Either of two releases must free a breaker pole's latch through this lever. Positions are from its axis, back and up:

- Bimetal toe, pressing down: 9.4, 17.1.
- Striker flange, 5.6 mm across, pressing down with 3.7 N to spare at 400 A: 14.5, -8.6. A 2.2 mm hammer continues below it.
- Coil between them, 12.5 mm across, centred 14.5 back.
- Latch peg, 2 mm, 3.7 to 5.3 mm beside the striker's axis, centre 14.1 out and 55° below level, pushing outward with 4.2 N.
- Return spring, 2.8 mm, pushing up: 5.3 back.
- Stop: 3.2 back, 8 to 12.5 up.

The shells have 4.2 mm bearing holes in faces 13 mm apart. A coupler's two 1.6 mm dogs, 4.3 mm from the axis, enter from either side and turn the neighbouring pole's lever. Both levers release at 3.5°. That much must not free the neighbour, yet the freed latch must then trip it. Yearly: 1,000,000.

The coil stands between the points where the two releases push, so the lever is a C that reaches round it, with a 2.6 mm round pad at each end. Its plate is 1.4 mm thick and runs in front of the coil. The pads extend inward under bimetal and flange, and the lower one clears the hammer by 0.3 mm.

The catch follows a 15.1 mm radius about the axis. The peg's push then passes through the axis, and mainly friction resists release: at a guessed 0.4, 4.2 x 0.4 x 15.1 = 25 N mm. The striker offers 3.7 x 15.5 = 57 N mm.

Past the catch's edge a ramp lets the freed peg throw the lever about 10°. The dog holes taper from 1.9 mm, so the play between the two levers is up to 0.3 / 4.3 = 4°. A 3.5° release moves the neighbour about 1° at most, and the throw leaves it 6°.

It is moulded in PBT-GF30 with 4 mm journals, cored right through to keep the walls even.

The part in CadQuery (millimetres):

```python
"""Trip lever. The striker pushes its lower pad, the bimetal its upper one, and its catch slides from under the latch's peg.

The peg then runs down a ramp, which throws the lever fully over and so trips the other pole."""

from math import cos, radians, sin
import cadquery as cq


def polar(centre, r, angle):
    return centre[0] + r * cos(radians(angle)), centre[1] + r * sin(radians(angle))


DRAFT = 0.6
PORT_AT = 105
RUN = 0.15
TRIP = (-49.5, 47.5)
CATCH_R, CATCH_EDGE, CATCH_RAMP = 15.1, -52, [(18, -51.8), (22.4, -62.2)]  # radius and angle about the trip lever's axis
LEVER_Z = (3.9, 5.3)
PAD_Z = 6.5
JOURNAL, TRIP_TURN, PADS, PAD_D, DOG_R, DOG_D, DOG_PLAY = 4, 11, [(-34, 37.2), (-39.2, 63)], 2.6, 4.3, 1.6, 0.3
DOG_AT = PORT_AT + TRIP_TURN / 2
DOGS = [polar(TRIP, DOG_R, DOG_AT), polar(TRIP, DOG_R, DOG_AT + 180)]
RESET_AT = (-44.2, 40.3, 2.3)
RESET_SPRING = (0.25, 2.8, 10, 9, 7)


def discs(d, centres, start, end, draft=DRAFT):
    """Round posts from one level of Z to another, narrowing by the draft."""
    level = cq.Workplane("XY", origin=(0, 0, start))
    return level.pushPoints(centres).circle(d / 2).extrude(end - start, taper=draft)


x, seat = RESET_AT[0], RESET_AT[1] + RESET_SPRING[4]
hook = [(6, -80), (12, -68), (CATCH_RAMP[-1][0], -65.5), *CATCH_RAMP[::-1], (CATCH_R, CATCH_EDGE),
        (CATCH_R, CATCH_EDGE - 3), (CATCH_R, CATCH_EDGE - 7), (11, CATCH_EDGE - 7)]
outline = [*[polar(TRIP, *point) for point in hook], (-41.5, 39.5), (-37.5, 39), (-34.8, 36.4), (-33.3, 38.2),
           (-36.5, 41.3), (-40, 41.3), (-42.5, 43), (-42.5, 49), (-43.5, 51), (-43.5, 57), (-41.2, 60.5),
           (-38.7, 61.9), (-40, 63.9), (-46.3, 58), (-46.3, 55), (-50, 52), (-50, 45)]
cup = [(TRIP[0], seat), (x - 3, seat), (x - 3, seat - 0.8), (x - 1.6, seat - 0.8), (x - 1.6, seat),
       (x + 1.6, seat), (x + 1.6, seat - 0.8), (x + 2.4, seat - 0.8), (x + 2.4, seat + 1.5), (TRIP[0], seat + 1.5)]

lever = (
    cq.Workplane("XY", origin=(0, 0, LEVER_Z[0])).polyline(outline).close().extrude(LEVER_Z[1] - LEVER_Z[0])
    .union(discs(PAD_D, PADS, *LEVER_Z, draft=0))
    .union(discs(PAD_D, PADS, LEVER_Z[0], 1.4))
    .union(cq.Workplane("XY", origin=(0, 0, 1)).polyline(cup).close().extrude(LEVER_Z[1] - 1))
)

for way in (1, -1):
    arms = (
        cq.Workplane("XY", origin=(*TRIP, LEVER_Z[0]))
        .transformed(rotate=(0, 0, DOG_AT))
        .rect(2 * DOG_R, 2)
        .extrude(way * 5.3 - LEVER_Z[0], taper=DRAFT)
    )
    lever = (
        lever.union(discs(JOURNAL + 0.9, [TRIP], LEVER_Z[0], way * (PAD_Z - RUN)))
        .union(discs(JOURNAL, [TRIP], way * (PAD_Z - RUN), way * 7.6, draft=0))
        .union(arms)
        .union(discs(2 * DOG_D + 0.3, DOGS, LEVER_Z[0], way * 5.3))
    )

for way in (1, -1):
    lever = lever.cut(discs(2.2, [TRIP], way * 7.6, LEVER_Z[0]))
    lever = lever.cut(discs(DOG_D + DOG_PLAY, DOGS, way * 5.3, LEVER_Z[0]))  # for the coupler

result = lever.translate((-TRIP[0], -TRIP[1], 0))
```
